Where a servo's flat lead leaves its aluminium case, something must keep splashes out and hold the lead against a pull. The lead is three wires side by side, each 1.3 mm across, 3.9 mm wide in all. The window is a slot 5.4 x 2.8 mm with round ends. The wall is 1.85 mm thick in the middle of the window and 2.4 mm at its ends, and a circuit board stands 3.5 mm behind the outer face. The lead is already soldered in place, so this part is slid along it and pushed into the window from outside. It meets mud, grease and up to 75 C. The maker needs 6,000 a year.

Sealing and clamping can come from the same squeeze. The part is compression moulded in nitrile rubber, which stands grease and the heat.

Before fitting, its passage is only 0.1 mm tight on each wire, so it slides along the lead. The neck is 5.7 x 3.1 mm, 0.3 mm more than the window both ways. Pushing it in closes the passage on the wires, and sealant fills the creases between them.

The neck is 2.6 mm long, enough for the thickest wall. Behind it a bead 6 mm wide and 0.7 mm long springs out past the window's ends and holds the grommet in. Together they reach 3.3 mm, 0.2 mm short of the board. The bead's end is chamfered 0.3 mm to start it into the slot.

Outside, a boot of 6.2 x 3.6 mm covers the window's edge by 0.4 mm and supports the lead over 2.6 mm where it bends.

CAD program (build123d, mm):

```python
"""Grommet. Its shoulder lies on z = 0; the boot stands outside the case, toward +z."""

from build123d import *

LENGTH = 23
EDGE = 0.3
WIRE_D = 1.3
WINDOW_W, WINDOW_H, GROMMET_SQUEEZE, LEAD_GRIP, RIBBON_WEB = 5.4, 2.8, 0.3, 0.1, 0.6
BOOT_W, BOOT_H, BOOT_L, BOOT_R = 6.2, 3.6, 2.6, 1
NECK_L, BEAD_W, BEAD_L = 2.6, 6, 0.7


def level(z):
    return Plane.XY.offset(z)


with BuildPart() as grommet:
    with BuildSketch():
        RectangleRounded(BOOT_W, BOOT_H, BOOT_R)
    extrude(amount=BOOT_L)
    fillet(grommet.edges().group_by(Axis.Z)[-1], EDGE)
    with BuildSketch():
        SlotOverall(WINDOW_W + GROMMET_SQUEEZE, WINDOW_H + GROMMET_SQUEEZE)
    extrude(amount=-NECK_L)
    with BuildSketch(level(-NECK_L)):  # the bead springs out behind the wall
        SlotOverall(BEAD_W, WINDOW_H)
    extrude(amount=-BEAD_L)
    chamfer(grommet.edges().group_by(Axis.Z)[0], EDGE)
    with BuildSketch():  # the passage is tight on the flat lead; the squeezed neck clamps it, and sealant fills the creases
        Rectangle(2 * WIRE_D, RIBBON_WEB)
        with GridLocations(WIRE_D, 0, 3, 1):
            Circle((WIRE_D - LEAD_GRIP) / 2)
    extrude(amount=LENGTH, both=True, mode=Mode.SUBTRACT)

result = grommet.part
```
